- Shows an underwater vehicle's status light through its top cover, to someone looking down from a boat.
- Datum: the cover's outer surface on the centre line, directly over the lamp. The cover is 1.8 mm thick there and rises aft at about 14°.
- Opening in the cover: a diamond with curved sides, 18.2 mm wide at the datum, running 18 mm forward and 17 mm aft, with blunt ends about 3 mm wide.
- Lamp: a potted green LED, 6 x 9 mm, its top 4.6 mm below the datum. The lens also carries it.
- The whole diamond should glow, not just the spot above the lamp.
- Flooded on both sides, so no pressure difference; sun, salt water, and scuffs when the vehicle lies upside down.
- 20,000 a year.

The lamp is much smaller than the window, so the material has to spread its light. I mould the lens in diffusing polycarbonate, which also takes knocks. It must be a UV-stabilised grade, because plain polycarbonate yellows and turns brittle in the sun.

A round light pipe, 5 mm across, reaches down from the window to the lamp's top. It carries the light up and gives the lamp a face to be glued to. Round it the window is hollowed to 1.4 mm, so that the milky material does not swallow the light.

The lamp alone would light only the middle of the diamond and leave its ends almost dark. Milky plastic this thin spreads light sideways by only a few millimetres, the ends are 17 and 18 mm from the lamp's middle and the side corners 9 mm, and the front end even lies about 1 mm lower than the lamp's top. So I ask the lamp's designer for ten small green LEDs on a flexible potted sheet, wired to the lamp and glued into the hollow round the light pipe. On the centre line they sit 11 and 15 mm ahead of the datum, and 10 and 14 mm behind it. A pair sits 6 mm ahead and another 6 mm behind, each LED 3 mm off the centre line, and the last two sit level with the datum, 5.5 mm to either side. No point of the diamond is then more than about 4 mm from an LED or the light pipe.

The sheet follows the hollow's outline, 0.2 mm inside it, and is at most 1.2 mm thick, since the dry housing below leaves less than 2 mm under the window. An opening 6.4 mm wide, from 5 mm ahead of the datum to 3 mm behind it, clears the light pipe and the lamp's front edge. The sheet goes in from below with the lamp, front end first, because that end lies over the hull's deck, with not quite 3 mm between deck and window. At 5 mA for each LED it takes 50 mA, which I ask of the designer of the board that feeds the lamp.

The lens goes in from below. A flange about 1 mm thick spreads 1.2 mm beyond the diamond and is glued under the cover, so a push from outside meets the glue and a push from inside meets the cover. The visible face follows the cover's curve but lies 1 mm lower, and a flat surface rubs the cover first.

The part in build123d (millimetres):

```python
"""Status lens, drawn where it sits in the hull: x to port, y aft, z up. The brief's datum is at (0, 70, 38.2)."""

import math
from functools import cache
from build123d import *

DRAFT = 0.7
SKY = 48
DECK = [(-5, 18.3, 3), (60, 30.8, 26), (125, 38, 24), (190, 33.6, 27), (255, 21.4, 25)]
COVER = [(24, 5, 4, 25.3), (47, 14.7, 11.6, 31.9), (70, 24, 18.8, 38.2), (93, 32.5, 25.2, 43), (116, 40.6, 31.2, 45.6), (134, 44, 33, 46),
         (155, 42, 31.3, 44.9), (178, 38.2, 28, 41.3), (201, 33.6, 23.5, 36.2), (224, 28.3, 17.5, 30.2), (248, 22.3, 11, 23.7)]
COVER_WALL = 1.8
COVER_FALL = 31
DIAMOND = [(1.6, 52), (4.6, 62), (9, 70), (4.6, 78), (1.6, 87)]
STATUS_Y, STATUS_Z, LENS_SINK = 70, 33.6, 1


def lean(height, draft=DRAFT):
    return abs(height) * math.tan(math.radians(draft))


def post(x, y, r, z0, z1, draft=DRAFT, at=Plane.XY):
    """A boss or core pin of radius r at z0, which widens toward z1 by its draft."""
    plane = Plane(at.from_local_coords((x, y, z0)), x_dir=at.x_dir, z_dir=at.z_dir * math.copysign(1, z1 - z0))
    grow = math.copysign(lean(z1 - z0, draft), draft)
    return Solid.make_cone(r, r + grow, abs(z1 - z0), plane) if draft else Solid.make_cylinder(r, abs(z1 - z0), plane)


def chain(runs, z=0):
    """A closed wire through runs of points: two make a line, more a spline. Lines join the runs."""
    runs = [[Vector(*p, z) for p in run] for run in runs]
    edges = []
    for run, after in zip(runs, runs[1:] + runs[:1]):
        if len(run) > 1:
            edges.append(Edge.make_line(*run) if len(run) == 2 else Edge.make_spline(run, parameters=list(range(len(run)))))
        if (run[-1] - after[0]).length > 1e-6:
            edges.append(Edge.make_line(run[-1], after[0]))
    return Wire(edges)


def grown(runs, by):
    """The same outline, further out by so much."""
    ring = list(dict.fromkeys(p for run in runs for p in run))
    way = math.copysign(1, sum(a[0] * b[1] - a[1] * b[0] for a, b in zip(ring, ring[1:] + ring[:1])))
    moved = {}
    for a, p, b in zip(ring[-1:] + ring, ring, ring[1:] + ring[:1]):
        u, v = (Vector(p) - Vector(a)).normalized(), (Vector(b) - Vector(p)).normalized()
        step = (u + v) * (way * by / (1 + u.dot(v)))
        moved[p] = (p[0] + step.Y, p[1] - step.X)
    return [[moved[p] for p in run] for run in runs]


def prism(outline, z0, z1, draft=DRAFT, grow=0.0, at=Plane.XY):
    """An outline (corners, or runs of points) at z0, which widens toward z1 by its draft."""
    runs = [p if isinstance(p, list) else [p] for p in outline]
    if not draft:
        return Solid.extrude(at * Face(chain(grown(runs, grow), z0)), at.z_dir * (z1 - z0))
    top = grow + math.copysign(lean(z1 - z0, draft), draft)
    return Solid.make_loft([at * chain(grown(runs, grow), z0), at * chain(grown(runs, top), z1)], ruled=True)


def flipped(points):
    """The same points on the other side of x = 0, in the opposite order."""
    return [(-x, y) for x, y in points[::-1]]


def crown_z(rows, x, y):
    """The height of a crowned face over a point."""
    weights = [math.prod((y - b[0]) / (a[0] - b[0]) for b in rows if b is not a) for a in rows]
    return sum(w * (top - fall * (x / 100) ** 2) for w, (_, top, fall) in zip(weights, rows))


def arch(y, half, top, fall):
    """A parabola across x."""
    drop = fall * (half / 100) ** 2
    return Edge.make_bezier((half, y, top - drop), (0, y, top + drop), (-half, y, top - drop))


@cache
def cover_skin(wall=0.0):
    """A crowned top between two hollow bevels that run out into the deck."""
    wires = []
    for y, half, ridge, top in COVER:
        ridge_z, edge_z = top - COVER_FALL * (ridge / 100) ** 2, crown_z(DECK, half, y) + 0.25
        rise, inward = ridge_z - edge_z, 0.45 * wall
        foot = Vector(half + 1.2 - inward, y, edge_z - 0.5 * rise / (half - ridge) - wall)
        edge = arch(y, ridge - inward, top - wall, COVER_FALL)
        bevel = Edge.make_bezier(foot, (0.55 * ridge + 0.45 * half - inward, y, edge_z + 0.28 * rise - wall), edge @ 0)
        under = Wire.make_polygon([(-foot.X, y, foot.Z), (-foot.X, y, 12), (foot.X, y, 12), foot], close=False)
        wires.append(Wire([edge, bevel.mirror(Plane.YZ), *under.edges(), bevel]))
    return Solid.make_loft(wires)


def diamond(grow, z0=20, z1=SKY):
    front, back = DIAMOND[:3], DIAMOND[2:]
    return prism([front, back, flipped(back), flipped(front)], z0, z1, 0, grow)


with BuildPart() as lens:
    add(diamond(0) & cover_skin(LENS_SINK))
    add(diamond(1.2) & cover_skin(COVER_WALL + 0.06))  # flange
    add(diamond(-1.2) & cover_skin(LENS_SINK + 1.4), mode=Mode.SUBTRACT)  # hollow, which takes the sheet of LEDs
    add(cover_skin(COVER_WALL + 1.1), mode=Mode.SUBTRACT)
    add(post(0, STATUS_Y, 2.5, STATUS_Z, SKY) & cover_skin(LENS_SINK + 0.9))  # light pipe

result = lens.part
```
